Behind a cabinet door, a quarter-turn spindle needs an arm that reaches behind the right-hand post and draws the door in the last 1.5 mm against its foam seal. Taking the spindle's axis and the post's rear face as datums, the post's edge is 25 mm to the right and the side wall 67 mm; the spindle's 8 mm square, with corners turned to 9.8 mm and an M5 thread in its end, runs from the datum face 3.6 mm rearward, and a fixed lug, 7.5 to 9.9 mm from the axis, reaches 3.8 mm rearward between 135° and 225°, counted anticlockwise from the post as seen from the front. The arm must stop against this lug when latched and after 90° clockwise, and bear 130 N from the post's edge; we need 450 a year, for indoor use.

One flat piece can latch, pull in and stop. It is laser-cut from 4 mm S355 and zinc-plated, and only the lead-in is ground.

The tongue reaches 45 mm from the axis, so it lies 20 mm behind the post. Its leading corner is ground back 2.3 mm on a 7° slope. That passes behind the post while the foam still holds the door 1.5 mm out, and then draws the door in.

Over half a turn the hub is cut back to a radius of 7.3 mm, inside the lug. The lug fills 90° of that, so 90° of travel remains, and the two ends of the cut are the stops.

The hole is 8.2 mm square with rounded corners. The sheet is 0.4 mm thicker than the square is long, so a screw in the spindle's end clamps the cam. Across the hole 12 mm of width remains, which sees 130 × 25 / (12 × 4² / 6) = 102 MPa, under a third of the yield.

CAD program (OpenSCAD, mm):

```openscad
// Latch cam.

$fn = 96;

LATCH_TURN = 90;
LATCH_BORE = 15;
LATCH_SQUARE = 8;
LATCH_CORNERS = 9.8;
LUG_ANGLES = [135, 225];
CAM_SHEET = 4;
CAM_REACH = 45;
CAM_WIDTH = 18;
CAM_HUB = 26;
CAM_CORNER = 6;
CAM_RAMP = [[CAM_REACH + 8, 2], [CAM_REACH - 42, 32]];  // lead-in across the tongue, greased
CAM_RAMP_ANGLE = 7;
CAM_RAMP_DEPTH = 2.3;
SQUARE_PLAY = 0.2;
eps = 0.01;

function polar(radius, angle) = radius * [cos(angle), sin(angle)];

module sector(radius, start, end) {
    steps = 48;
    polygon(concat(
        [[0, 0]],
        [for (i = [0:steps]) polar(radius, start + (end - start) * i / steps)]
    ));
}

module drive() {
    intersection() {
        square(LATCH_SQUARE + SQUARE_PLAY, center = true);
        circle(LATCH_CORNERS / 2 + SQUARE_PLAY);
    }
}

module tongue() {
    hull() {
        translate([0, -CAM_WIDTH / 2])
            square([CAM_REACH - CAM_CORNER, CAM_WIDTH]);
        for (side = [-1, 1])
            translate([CAM_REACH - CAM_CORNER, side * (CAM_WIDTH / 2 - CAM_CORNER)])
                circle(CAM_CORNER);
    }
}

module cam_blank() {
    translate([0, 0, -CAM_SHEET])
        linear_extrude(height = CAM_SHEET)
            difference() {
                union() {
                    difference() {
                        union() {
                            tongue();
                            circle(CAM_HUB / 2);
                        }
                        sector(CAM_HUB / 2 + 1, LUG_ANGLES[0], LUG_ANGLES[1] + LATCH_TURN);
                    }
                    circle(LATCH_BORE / 2 - 0.2);
                }
                drive();
            }
}

// everything above the ramp, which tilts about the line through CAM_RAMP
module ramp_cutter() {
    start = CAM_RAMP[0];
    along = CAM_RAMP[1] - start;
    translate([start[0], start[1], -CAM_RAMP_DEPTH])
        rotate([0, 0, atan2(along[1], along[0])])
            rotate([CAM_RAMP_ANGLE, 0, 0])
                translate([-CAM_REACH, -CAM_REACH, 0])
                    cube([3 * CAM_REACH, 2 * CAM_REACH, 2 * CAM_SHEET + eps]);
}

difference() {
    cam_blank();
    ramp_cutter();
}
```
